- This piece stands behind the insulator of a 25-pin D plug, places the pins, and takes their push.
- Datum: flange front. The insulator's back is at 2.4 behind.
- Back shell: D-shaped inside, 40.3 x 9.7, sides 10 degrees, the D's corners of radius 3.27; the inner corner between wall and lip has radius 0.3. Its lip's inner face is at 4.5 and its end at 5.0; window 36.96 x 6.36, corners of radius 1.6.
- 25 pins in rows of 13 and 12, pitch 2.77, 2.84 apart, staggered by half a pitch. Collars 2.0 across rest on the front face; tails 1.5 across end at 8.3 and are soldered there.
- Pins are put in one by one and must stand straight unaided.
- Plastic is later moulded round the tails and must not reach the front.
- Push: 3.3 N a pin, 83 N in all.
- 200,000 a year.

Straight pins and a barrier against melt both call for a tight hole, so each tail is pressed in. The retainer is moulded in flame-retardant, glass-filled PBT, which stands brief soldering.

Each hole is 1.485 for a 1.5 tail over a land of 2.0 mm. In front of that it opens at 7 degrees to 1.78, so a pin finds its way in, while the 2.0 collar still has a ring to rest on: 3.3 N over 0.65 mm² is 5 MPa. At the loose end of moulding tolerance some pins won't be tight, and the seal there must be watched.

The plate runs back to the lip at 4.5, with 0.15 a side in the shell and a 0.3 chamfer to clear its inner corner. A boss continues through the window to 5.6. It lengthens the holes and stands 0.6 proud, leaving 2.7 mm of each tail free for solder.

CAD program (FreeCAD, mm):

```python
"""Plug retainer."""

import FreeCAD as App
import Part
from FreeCAD import Vector
from math import radians, tan

PITCH, ROW_GAP, D_SLOPE = 2.77, 2.84, 10
SHEET, BEND_R = 0.5, 0.3
DRAFT = 1
LOOSE = 0.15
PLUG = dict(ways=25, w=38.96, h=8.36, r=2.6, back=1.17, window=-1)
SPLIT = 2.4
BACK_END = 5
BOSS_END = 5.6
PIN_TIGHT = 0.015
LEAD_IN_L = 1.2
LEAD_IN_ANGLE = 7
CUP_D = 1.5


def ways(c):
    """Contact places in the order of their numbers."""
    rows = ((c["ways"] // 2 + 1, ROW_GAP / 2), (c["ways"] // 2, -ROW_GAP / 2))
    return [((k - (n - 1) / 2) * PITCH, y) for n, y in rows for k in range(n)]


def d_face(c, grow, z=0):
    """The connector's D, grown all round."""
    x, y = c["w"] / 2 - c["r"], c["h"] / 2 - c["r"]
    narrow = x - 2 * y * tan(radians(D_SLOPE))
    corners = [(-narrow, -y), (narrow, -y), (x, y), (-x, y), (-narrow, -y)]
    outline = Part.makePolygon([Vector(px, py, z) for px, py in corners])
    return Part.Face(outline.makeOffset2D(c["r"] + grow))


c = PLUG

grow = c["back"] - SHEET - LOOSE
narrowing = (BACK_END - SHEET - SPLIT) * tan(radians(DRAFT))
plate = Part.makeLoft(
    [
        d_face(c, grow, -SPLIT).OuterWire,
        d_face(c, grow - narrowing, SHEET - BACK_END).OuterWire,
    ],
    True,
    True,
)
bottom = min(plate.Faces, key=lambda f: f.CenterOfMass.z)
plate = plate.makeChamfer(BEND_R, bottom.Edges)
boss = d_face(c, c["window"] - LOOSE, SHEET - BACK_END).extrude(
    Vector(0, 0, BACK_END - SHEET - BOSS_END)
)

hole_r = (CUP_D - PIN_TIGHT) / 2
bores = [
    Part.makeCylinder(hole_r, BOSS_END - SPLIT - LEAD_IN_L, Vector(x, y, -BOSS_END))
    for x, y in ways(c)
]
lead_ins = [
    Part.makeCone(
        hole_r,
        hole_r + LEAD_IN_L * tan(radians(LEAD_IN_ANGLE)),
        LEAD_IN_L,
        Vector(x, y, -SPLIT - LEAD_IN_L),
    )
    for x, y in ways(c)
]

result = plate.fuse(boss).cut(bores).cut(lead_ins)
Part.show(result)
```
